- Sacrificial surface for a CNC router's table: it supports the sheet and takes the cutter when a cut goes right through.
- The table is aluminium, 2,905 mm long, with lengthwise clamping slots 10 mm wide at 100 mm pitch. The slots must stay open.
- From the table's front end, the cutter travels from 17 to 2,472 mm. Sheets are 2,400 mm long.
- The cutter's lowest point is 1 mm above the aluminium. Through cuts need at least 5 mm of depth below the sheet.
- 1,500 N is spread over twelve such parts.
- Workshop damp and dust. Users must be able to replace a part without machining.
- Yearly need: 2,400.

PVC gives way to the cutter and doesn't swell with damp as MDF does. At 2,400 pieces a year, a plain extruded strip sawn to length is enough.

The width is 90 mm, which fills the land between two 10 mm slots at 100 mm pitch. The length is 2,540 mm, so a 2,400 mm sheet lies on it with 140 mm to spare.

Thickness follows from the cutter. At its lowest it is 1 mm above the table, so an 8 mm strip allows 7 mm of cut below the sheet and leaves a 1 mm skin. Within the cutter's travel the surface can also be skimmed flat.

Spread over twelve strips, 1,500 N is less than 1 kPa. There are no screw holes for a cutter to find: a flat underside suits double-sided tape, and a worn strip peels off.

CAD program (build123d, mm):

```python
"""Facing strip. y = 0 is its front end, which lies 45 mm behind the table's front end."""

from build123d import *

PLANK_W = 100
SLOT_W = 10
STRIP_W = PLANK_W - SLOT_W
STRIP_T = 8
STRIP_L = 2540


def block(x, y, z, mode=Mode.ADD):
    """A box between these limits."""
    with Locations((sum(x) / 2, sum(y) / 2, sum(z) / 2)):
        Box(abs(x[1] - x[0]), abs(y[1] - y[0]), abs(z[1] - z[0]), mode=mode)


def about(size):
    return -size / 2, size / 2


with BuildPart() as p:
    block(about(STRIP_W), (0, STRIP_L), (0, STRIP_T))

result = p.part
```
